- Floor of the cargo tunnel in a delivery vehicle; keeps road spray off the cargo unit's underside.
- Datum: the centre of the deck; x across the vehicle, y along it.
- It lies on two 40 mm wide frame rails at x ±250, with two cross members level between them at y ±145.
- M5 screws enter the rails at y ±200 and ±391. The outer ones also hold two crosswise slide strips, 70 mm wide, on top of the deck.
- Side panels hang from M5 screws at x ±305, y ±300.
- Two panel sockets with M16 threads sit at (318, 230) and (-318, -230).
- The strips bring down 3 kN in all, where they cross the rails.
- Room: 1,010 mm in y between bulkheads, 688 mm in x between side panels.
- Mass: 7 kg at most. One per vehicle, 100 a year.

The heavy load goes straight through the deck: strip above, rail below. Four crossings of 70 x 40 mm share 3 kN, which is under 0.3 MPa. The sheet between them has only to close the tunnel and hold sockets and side panels.

That allows a flat 3 mm plate of 5052 aluminium, which resists spray well. At 680 x 1,008 mm it weighs about 5.5 kg; the same plate in steel would weigh 16 kg and miss the limit.

The length leaves 1 mm at each bulkhead and the width 4 mm at each side panel, so the deck slides in without fitting. Corners have a 5 mm radius.

One laser program cuts everything: twelve 6 mm holes, which give the M5 screws 1 mm of play against a welded frame, and two 16.5 mm holes for the sockets. There are no bends. Powder coating finishes it.

The model, in FreeCAD:

```python
"""Deck. The origin is at the middle of its underside, and z points up."""

import FreeCAD as App
import Part
from FreeCAD import Vector

SIDES = (1, -1)
TUNNEL = 505  # half length of the cargo tunnel, between the bulkheads
SEAM = 1
SOCKET_HOLE = 16.5
RAIL_X = 250
DECK_T = 3
DECK_HALF = 340
RUNNER_Y = 425


def about(size, middle=0):
    return middle - size / 2, middle + size / 2


def holes(d, spots):
    return [Part.makeCylinder(d / 2, DECK_T + 2, Vector(x, y, -1)) for x, y in spots]


def grid(us, vs):
    return [(u, v) for u in us for v in vs]


SKIRT_SCREW_X = 305
SKIRT_SCREW_YS = (-300, 300)
DECK_SCREW_YS, SLIDE_SCREW_Y = (-200, 200), RUNNER_Y - 34
RAIL_SCREW_YS = (-SLIDE_SCREW_Y, *DECK_SCREW_YS, SLIDE_SCREW_Y)  # where rivet nuts sit in the top wall
DECK_LEADS = [(s * 318, s * 230) for s in SIDES]  # the two panel sockets

deck_y = TUNNEL - SEAM
deck = Part.makeBox(2 * DECK_HALF, 2 * deck_y, DECK_T, Vector(-DECK_HALF, -deck_y, 0))
deck = deck.makeFillet(5, [e for e in deck.Edges if e.BoundBox.ZLength > DECK_T / 2])
screws = grid(about(2 * RAIL_X), RAIL_SCREW_YS) + grid(about(2 * SKIRT_SCREW_X), SKIRT_SCREW_YS)
deck = deck.cut(holes(6, screws) + holes(SOCKET_HOLE, DECK_LEADS))

result = deck
Part.show(result)
```
